- Turning plate of a body scanning scale: carries the arm, its drive and the electronics round a fixed Ø70 hub. Datum: the axis, y along the arm.
- Below: slewing ring, eight M4 threads on R79.5 from 22.5°; the two nearest the arm also take the arm's own screws. Slip ring, three M3 on R48 from 60°; its plug comes up at R50, 210°.
- Above: arm root, M6 at (±20, 120) and (±20, 151), 5 mm pins, a round one at (0, 120) and a diamond one at (0, 151) that bears only across the arm.
- Gearmotor: M4 at (114.75 ±26, ±21), Ø30 pilot, adjustable for backlash; its body hangs down over x 91–118, y 29–83.
- Cover: six M4 on R157.5; its inside corner starts at R162.6.
- Battery strap: M4 at (±65, −104). Board: M3 at (−139, ±50), (−85, ±50). Switch: M8 × 1 at R130, −45°.
- Drive torque: up to 20 N m.
- 400 a year.

Nearly everything here is a hole in one plane, so the plate is laser-cut from 6061 and then drilled, tapped and reamed in a jig. No face needs milling.

Five millimetres gives the M4 threads 1.25 diameters of aluminium, so battery, cover and motor need no nuts. The radius of 162.5 mm stops just short of the cover's rounded corner. The 78 mm bore clears the hub by 4 mm.

The motor's pilot gets a 30.8 mm hole, so the motor can shift to set the backlash, by the 0.25 mm either way that its own 4.5 mm screw holes allow, and a window lets its body hang through. A 20 × 13 slot passes the slip ring's plug. Two reamed 5 mm holes place the arm root, whose four M6 screws come up from below with sunk heads. The screws that go down into slewing ring and slip ring are sunk too, except the two that the arm shares. Further windows take out weight where nothing is fixed.

CAD program (FreeCAD, mm):

```python
"""Rotor plate."""

from math import cos, radians, sin

import FreeCAD as App
import Part
from FreeCAD import Vector

BOWL_SCREW_R = 157.5
SLEW_OUTER_R = 79.5
ROTOR_R, ROTOR_T, ROTOR_BORE = 162.5, 5, 78
SLIP_SCREW_R = 48
ORBIT_MODULE = 1.5
RING_TEETH = 136
PINION_TEETH = 17
ORBIT_X = ORBIT_MODULE * (RING_TEETH + PINION_TEETH) / 2
ORBIT_PILOT_D = 30
HOME_R, HOME_ANGLE = 130, -45
BATTERY_Y = -104
STRAP_SCREW_X = 65
ROOT_PIN = (5, 16)
BOARD_EDGE = 4
MOTOR_BOARD, MOTOR_AT = (62, 108), (-112, 0)
CLEARANCE = {2.5: 2.9, 3: 3.4, 4: 4.5, 5: 5.5, 6: 6.6}
SUNK_HEAD = 2.24  # head of an ISO 10642 screw, in diameters
UP = Vector(0, 0, 1)


def drill(points, d, sink=0, way=1):
    """Tools for like holes through the plate, sunk from the top (way 1) or the bottom (way -1)."""
    tools = []
    for x, y in points:
        place = Vector(x, y, ROTOR_T if way > 0 else 0)
        tools.append(Part.makeCylinder(d / 2, ROTOR_T, place, UP * -way))
        if sink:
            tools.append(Part.makeCone(sink / 2, d / 2, (sink - d) / 2, place, UP * -way))
    return tools


def clear(points, size, sunk=False, way=1):
    return drill(points, CLEARANCE[size], round(SUNK_HEAD * size, 2) * sunk, way)


def polar(r, angle, across=0):
    return (r * cos(radians(angle)) - across * sin(radians(angle)), r * sin(radians(angle)) + across * cos(radians(angle)))


def circle_of(r, count, first=0):
    return [polar(r, first + k * 360 / count) for k in range(count)]


def corners_of(size, centre=(0, 0)):
    return [(centre[0] + i * (size[0] / 2 - BOARD_EDGE), centre[1] + j * (size[1] / 2 - BOARD_EDGE)) for i in (-1, 1) for j in (-1, 1)]


def circle(r, centre=(0, 0)):
    return Part.Wire(Part.makeCircle(r, Vector(centre[0], centre[1], 0)))


def span(xs, ys, r):
    """A rectangle between two x and two y, with round corners."""
    (x1, x2), (y1, y2) = xs, ys
    centres = [(x2 - r, y2 - r), (x1 + r, y2 - r), (x1 + r, y1 + r), (x2 - r, y1 + r)]
    edges = []
    for k, (x, y) in enumerate(centres):
        last_x, last_y = centres[k - 1]
        dx, dy = ((r, 0), (0, r), (-r, 0), (0, -r))[k]
        edges.append(Part.makeLine(Vector(last_x + dx, last_y + dy, 0), Vector(x + dx, y + dy, 0)))
        edges.append(Part.makeCircle(r, Vector(x, y, 0), UP, 90 * k, 90 * k + 90))
    return Part.Wire(edges)


def slot(size, r, angle):
    """A slot across the radius at the given angle."""
    length, width = size
    flat = (length - width) / 2

    def at(out, across):
        x, y = polar(r + out, angle, across)
        return Vector(x, y, 0)

    a, b = at(width / 2, -flat), at(width / 2, flat)
    c, d = at(-width / 2, flat), at(-width / 2, -flat)
    return Part.Wire([
        Part.makeLine(a, b),
        Part.Arc(b, at(0, length / 2), c).toShape(),
        Part.makeLine(c, d),
        Part.Arc(d, at(0, -length / 2), a).toShape(),
    ])


SLEW_OUTER_SCREWS = circle_of(SLEW_OUTER_R, 8, 22.5)
SLIP_SCREWS = circle_of(SLIP_SCREW_R, 3, 60)
BOWL_SCREWS = circle_of(BOWL_SCREW_R, 6)
ROOT_SCREWS, ROOT_DOWELS = [(x, y) for x in (-20, 20) for y in (120, 151)], [(0, 120), (0, 151)]
ORBIT_MOTOR_SCREWS = [(ORBIT_X + x, y) for x in (-26, 26) for y in (-21, 21)]
STRAP_SCREWS = [(x, BATTERY_Y) for x in (-STRAP_SCREW_X, STRAP_SCREW_X)]
SLIP_LEAD_ANGLE, SLIP_LEAD_SLOT = 210, (20, 13)  # passes a JST PH 7 plug
SLIP_LEAD_R, FORK_SCREWS = 50, SLEW_OUTER_SCREWS[1:3]
ROTOR_HOLES = {
    "slewing ring": clear([spot for spot in SLEW_OUTER_SCREWS if spot not in FORK_SCREWS], 4, True),
    "fork": clear(FORK_SCREWS, 4),
    "slip ring": clear(SLIP_SCREWS, 3, True),
    "link root": clear(ROOT_SCREWS, 6, True, -1),
    "dowels": drill(ROOT_DOWELS, ROOT_PIN[0]),
    "shroud, gearmotor and strap": drill(BOWL_SCREWS + ORBIT_MOTOR_SCREWS + STRAP_SCREWS, 4),
    "board": drill(corners_of(MOTOR_BOARD, MOTOR_AT), 3),
    "home switch": drill([polar(HOME_R, HOME_ANGLE)], 8),
}


def rotor_outline():
    wires = [
        circle(ROTOR_R),
        circle(ROTOR_BORE / 2),
        circle(ORBIT_PILOT_D / 2 + 0.4, (ORBIT_X, 0)),  # the gearmotor shifts here to set the backlash
        slot(SLIP_LEAD_SLOT, SLIP_LEAD_R, SLIP_LEAD_ANGLE),
        span((ORBIT_X - 24, ORBIT_X + 4), (27, 86), 4),  # the orbit motor hangs through here
        span((-128, -94), (-38, 38), 10),
        span((-44, 44), (-138, -96), 10),
    ]
    wires += [circle(13, polar(120, angle)) for angle in (140, 222)]
    return Part.makeFace(wires, "Part::FaceMakerBullseye")


plate = rotor_outline().extrude(Vector(0, 0, ROTOR_T))
plate = plate.cut([tool for tools in ROTOR_HOLES.values() for tool in tools])

result = plate
Part.show(result)
```
